Please design the large wheel of a servo's third gear stage; 20,000 a year.

It is driven 5:1 by a hardened 10-tooth pinion of module 0.3, pressure angle 20°, shifted +0.45, at 9.0 mm centres. At stall it passes on 0.88 N·m. Its shaft seats are moulded, so the centre distance scatters a little.

It sits on the end of another pinion and drives it. That end is 2.3 mm long and soft. It has 14 teeth of module 0.4, shifted +0.25, turned down to 5.9 mm across the tips; their roots lie at 4.8 mm.

Along the axis there is 2.85 mm between a turning gear below and a fixed bush above. On the side away from the driving pinion, a 6.6 mm hub turns at 11.2 mm from this axis. Everything runs in grease.

At stall the teeth carry 0.88/0.0075 = 117 N. Over a 2.3 mm face that is 117/(2.3 × 0.3) = 170 MPa, and about 490 MPa at the root with a form factor near 0.35. Hence 16MnCr5, turned, hobbed and case-hardened.

The ratio and centres give 50 teeth of module 0.3, shifted -0.45 to match the pinion. The tips are 15.33 mm across and clear the hub by 0.2. The teeth are thinned by 0.03 mm, which takes up the scatter of the seats.

A toothed hole is broached to fit the pinion's own teeth, so their shape carries the torque. It is 0.02 mm tight on the turned tips, which centre the wheel, and free on the flanks. The soft pinion end yields where the hardened wheel does not. The hole's teeth stop at 5.1 mm, clear of the pinion's roots.

The disc is flat, 2.3 mm thick, and uses the full seat.

The model, in FreeCAD:

```python
"""Third wheel, drawn upside down: z = 0 is its upper face, next to the fixed bush.

The chamfered end of the hole goes onto the pinion first."""

import math
import FreeCAD as App
import Part
from FreeCAD import Vector


class Gear:
    def __init__(self, module, teeth, shift, tip):
        self.module, self.teeth, self.shift, self.tip = module, teeth, shift, tip


LARGE_WHEEL = Gear(0.3, 50, -0.45, 15.33)
THIRD_PINION = Gear(0.4, 14, 0.25, 6.55)
PRESSURE_ANGLE, BACKLASH = 20, 0.01  # backlash of the pinion that carries the wheel
WHEEL_BACKLASH = 0.03  # of this wheel, which takes up the scatter of the moulded seats
EDGE = 0.15  # chamfer of the blanks
THIRD_STUB, THIRD_PILOT = 5.9, 5.1
STUB_PRESS, STUB_PLAY = 0.02, 0.02  # on the tips' diameter, and across a tooth
THIRD_FACE = 2.3
ORIGIN, AXIS = Vector(0, 0, 0), Vector(0, 0, 1)


def polar(radius, degrees):
    return Vector(radius * math.cos(math.radians(degrees)), radius * math.sin(math.radians(degrees)), 0)


def section(points):
    """Half of a turned piece's section, from (radius, z) points."""
    return Part.Face(Part.makePolygon([Vector(r, 0, z) for r, z in points + points[:1]]))


def teeth_outline(gear, tip=None, backlash=BACKLASH):
    """Involute teeth with round roots; one tooth lies on +x."""
    alpha, pitch_r = math.radians(PRESSURE_ANGLE), gear.module * gear.teeth / 2
    base_r, root_r = pitch_r * math.cos(alpha), pitch_r + gear.module * (gear.shift - 1.25)
    tip_r = tip / 2 if tip else pitch_r + gear.module * (gear.shift + 1)
    thickness = gear.module * (math.pi / 2 + 2 * gear.shift * math.tan(alpha)) - backlash
    foot_r = max(base_r, root_r + 0.25 * gear.module)
    flank = []
    for k in range(5):
        r = foot_r + (tip_r - foot_r) * (k / 4) ** 1.5
        roll = math.acos(min(1, base_r / r))
        flank.append((r, math.degrees(thickness / (2 * pitch_r) + math.tan(alpha) - alpha - math.tan(roll) + roll)))
    step, foot, land = 360 / gear.teeth, flank[0][1], flank[-1][1]
    rising, falling = Part.BSplineCurve(), Part.BSplineCurve()
    rising.interpolate([polar(r, -half) for r, half in flank])
    falling.interpolate([polar(r, half) for r, half in reversed(flank)])
    pitch = [
        rising.toShape(),
        Part.Arc(polar(tip_r, -land), polar(tip_r, 0), polar(tip_r, land)).toShape(),
        falling.toShape(),
        Part.Arc(polar(foot_r, foot), polar(root_r, step / 2), polar(foot_r, step - foot)).toShape(),
    ]
    return Part.Face(Part.Wire([edge.rotated(ORIGIN, AXIS, k * step) for k in range(gear.teeth) for edge in pitch]))


def wheel_blank(gear, face, pilot):
    bore, tip = pilot / 2, gear.tip / 2
    return [(bore, 0), (tip - EDGE, 0), (tip, EDGE), (tip, face - EDGE), (tip - EDGE, face), (bore + EDGE, face), (bore, face - EDGE)]


def socket_outline(pinion, stub):
    """Toothed hole of a wheel, tight on the tips of its pinion's shortened teeth and free on their flanks."""
    return teeth_outline(pinion, stub - STUB_PRESS, BACKLASH - STUB_PLAY)


wheel = section(wheel_blank(LARGE_WHEEL, THIRD_FACE, THIRD_PILOT)).revolve(ORIGIN, AXIS, 360)
wheel = wheel.rotated(ORIGIN, AXIS, 180 / LARGE_WHEEL.teeth)  # the seam falls in a gap between teeth
wheel = wheel.common(teeth_outline(LARGE_WHEEL, backlash=WHEEL_BACKLASH).extrude(Vector(0, 0, THIRD_FACE)))
wheel = wheel.cut(socket_outline(THIRD_PINION, THIRD_STUB).extrude(Vector(0, 0, THIRD_FACE)))

result = wheel
Part.show(result)
```
